- Carries the mast, the charging socket and the lifting grip on an underwater vehicle's back.
- Datum: the hull's crown under the mast's axis; x forward, z up. The hull is 150 mm across.
- Hull threads: M5 at x = −30 and 20; bonding is allowed.
- Mast stem: 15.9 mm, upright, with a seal ring at z = 8. Its plate, 96 x 28 x 3, lies at z = 16 from x = −47 to 49; four M4 at x = −40 and 42, y = ±9.
- Socket: faces aft, M12 x 1.25, stem 14 long, 19 mm hexagon. Its plug is 33 mm thick for 52 mm, and is pulled aft by hand.
- Socket leads enter the hull at x = −64 through a sealed sleeve, 11.94 mm across, standing 7.8 mm up.
- Lift: 300 N upward at x = −150, z = 64, by a gloved hand.
- Sea water, 100 m.
- 20 a year.

Grip, socket boss and mast foot in one piece save joints in the lifting path. The curved grip would waste much of a milled block, so I cast it in A356 from a wax die, then drill and paint it.

The foot is cut to the hull's radius and is 16 mm high. The grip rises behind the mast and sweeps aft over the socket. Its underside is about 64 mm up, 30 mm clear of the plug, for fingers. Its aft end stays open, so the plug pulls straight out.

The weakest section, 18 x 24 mm with round corners, sees 300 x 67 / 1,070 = 19 MPa. If the bond did nothing, the aft M5 would carry about 0.5 kN.

The stem's bore is reamed to 16 mm for its seal ring. An 8 mm passage runs from the socket's thread forward and down to a reamed 12 mm seat for the sleeve, so the leads stay sealed whatever the bond does. A low lip ahead of the mast plate lies level with it.

CAD program (FreeCAD, mm):

```python
"""Saddle."""

import math

import FreeCAD as App
import Part
from FreeCAD import Vector


def tan(degrees):
    return math.tan(math.radians(degrees))


def pos(x, y, z, turn=App.Rotation()):
    return App.Placement(Vector(x, y, z), turn)


class Holes:
    """A pattern of like holes. Each runs from its place along -Z of that place."""

    def __init__(self, places, d, depth, pitch=0, sink=0, blind=False):
        self.places = places
        self.d = d
        self.depth = depth
        self.pitch = pitch  # tapped: d and depth are those of the thread
        self.sink = sink  # diameter of a 90 degree countersink
        self.blind = blind

    @property
    def drilled(self):
        return self.depth + (1.6 * self.pitch if self.blind else 0)


# turn +Z that way
FORWARD = App.Rotation(Vector(0, 1, 0), 90)
AFT = App.Rotation(Vector(0, 1, 0), -90)
UNDER = App.Rotation(Vector(1, 0, 0), 180)
HULL_R = 75
M5_HEAD = 11.2
SADDLE_H = 16
SADDLE_FOOT, SADDLE_TOP = (-88, 82, 37, 12), (-86, 72, 30, 9)  # aft, fore, width, corner
HANDLE_ROWS = [((-85, 8), (-43, 8), 28), ((-86, 24), (-53, 24), 27), ((-87, 39), (-63, 42), 25), ((-91, 52), (-75, 61), 24), ((-100, 60), (-90, 75), 23), ((-115, 63), (-111, 81), 22),
               ((-141, 64), (-141, 80), 21), ((-175, 65), (-175, 78), 20), ((-204, 65), (-206, 76), 19), ((-216, 63), (-222, 73), 18), ((-221, 58), (-230, 64), 17), ((-224, 54), (-231, 56), 14)]  # inner edge, outer edge, width
SOCKET_X, SOCKET_Z, SOCKET_BOSS_D, SOCKET_THREAD, SOCKET_PITCH, SOCKET_PORT_X = -88, 18, 24, 12, 1.25, -64
SADDLE_SCREW_XS = (-30, 20)
SADDLE_SUNK = 2.3
STEM_D = 16
SADDLE_LIP = (50, 70, 26, 6)  # ahead of the mast plate, and level with it
PORT_SLEEVE_D = 12
PORT_SLEEVE_DEEP = 8
LEAD_HOLE_D = 8
MAST_PLATE_T = 3
MAST_SCREWS = [(x, y) for x in (-40, 42) for y in (-9, 9)]
SADDLE_HOLES = [Holes([pos(0, 0, SADDLE_H)], STEM_D, SADDLE_H + 2, sink=STEM_D + 1),
                Holes([pos(x, 0, SADDLE_H) for x in SADDLE_SCREW_XS], 5.5, SADDLE_H + 1, sink=M5_HEAD + 2 * SADDLE_SUNK),
                Holes([pos(x, y, SADDLE_H) for x, y in MAST_SCREWS], 4, 8.2, 0.7, blind=True),
                Holes([pos(SOCKET_PORT_X, 0, 0, UNDER)], PORT_SLEEVE_D, PORT_SLEEVE_DEEP, sink=PORT_SLEEVE_D + 1.6, blind=True),
                Holes([pos(SOCKET_PORT_X, 0, 0, UNDER)], LEAD_HOLE_D, SOCKET_Z + 2, blind=True),
                Holes([pos(SOCKET_X, 0, SOCKET_Z, AFT)], LEAD_HOLE_D, SOCKET_PORT_X - SOCKET_X + 2, blind=True),
                Holes([pos(SOCKET_X, 0, SOCKET_Z, AFT)], SOCKET_THREAD, 14.5, SOCKET_PITCH, blind=True)]


def hole_shape(holes):
    """What one hole takes away, with its countersink and, under a blind thread, the tap drill's hole."""
    r, core, proud = holes.d / 2, (holes.d - holes.pitch) / 2, 1.5
    mouth = [(holes.sink / 2 + proud, proud), (r, r - holes.sink / 2)] if holes.sink else [(r, proud)]
    floor = [(r, -holes.depth), (core, -holes.depth), (core, -holes.drilled)] if holes.blind and holes.pitch else [(r, -holes.depth)]
    tip = (0, -holes.drilled - (core / tan(59) if holes.blind else 0))
    outline = [(0, proud), *mouth, *floor, tip, (0, proud)]
    profile = Part.Face(Part.makePolygon([Vector(x, 0, z) for x, z in outline]))
    return profile.revolve(Vector(0, 0, 0), Vector(0, 0, 1), 360)


def drill(shape, *patterns):
    for holes in patterns:
        hole = hole_shape(holes)
        shape = shape.cut([hole.transformed(place.toMatrix()) for place in holes.places])
    return shape


def rounded_rectangle(middle, x_dir, length, width, corner):
    """A wire about middle, its length along x_dir and its width along Y."""
    a, b, c = length / 2, width / 2, corner
    k = corner * (1 - math.sqrt(0.5))  # from the sharp corner to the middle of the arc, each way
    outline = [(c - a, -b), (a - c, -b), (a - k, k - b),
               (a, c - b), (a, b - c), (a - k, b - k),
               (a - c, b), (c - a, b), (k - a, b - k),
               (-a, b - c), (-a, c - b), (k - a, k - b)]
    p = [middle + x_dir * u + Vector(0, v, 0) for u, v in outline]
    edges = []
    for i in (0, 3, 6, 9):
        edges.append(Part.LineSegment(p[i], p[i + 1]).toShape())
        edges.append(Part.Arc(p[i + 1], p[i + 2], p[(i + 3) % 12]).toShape())
    return Part.Wire(edges)


def lozenge(aft, fore, width, corner, z):
    return rounded_rectangle(Vector((aft + fore) / 2, 0, z), Vector(1, 0, 0), fore - aft, width, corner)


def handle_section(inner, outer, width):
    along = Vector(outer[0] - inner[0], 0, outer[1] - inner[1])
    middle = Vector(inner[0], 0, inner[1]) + along * 0.5
    length = along.Length
    return rounded_rectangle(middle, along * (1 / length), length, width, min(0.44 * length, 0.3 * width))


def edges_at(shape, z):
    return [e for e in shape.Edges if abs(e.CenterOfMass.z - z) < 0.01]


def saddle_casting(stock=0):
    """stock: left on the socket's face, for grinding."""
    casting = Part.makeLoft([lozenge(*SADDLE_FOOT, -3), lozenge(*SADDLE_TOP, SADDLE_H)], True)
    casting = casting.makeFillet(1.5, edges_at(casting, SADDLE_H))
    lip = Part.Face(lozenge(*SADDLE_LIP, SADDLE_H)).extrude(Vector(0, 0, MAST_PLATE_T))
    casting = casting.fuse(lip).removeSplitter()
    casting = casting.makeFillet(1.5, edges_at(casting, SADDLE_H + MAST_PLATE_T))
    handle = Part.makeLoft([handle_section(*row) for row in HANDLE_ROWS], True, False, False, 8)
    casting = casting.fuse(handle).removeSplitter()
    boss = Part.makeCylinder(SOCKET_BOSS_D / 2, 14 + stock)
    boss = boss.transformed(pos(SOCKET_X - stock, 0, SOCKET_Z, FORWARD).toMatrix())
    casting = casting.fuse(boss).removeSplitter()
    hull = Part.makeCylinder(HULL_R, 400).transformed(pos(-200, 0, -HULL_R, FORWARD).toMatrix())
    return casting.cut(hull)


saddle = drill(saddle_casting(), *SADDLE_HOLES)

result = saddle.removeSplitter()
Part.show(result)
```
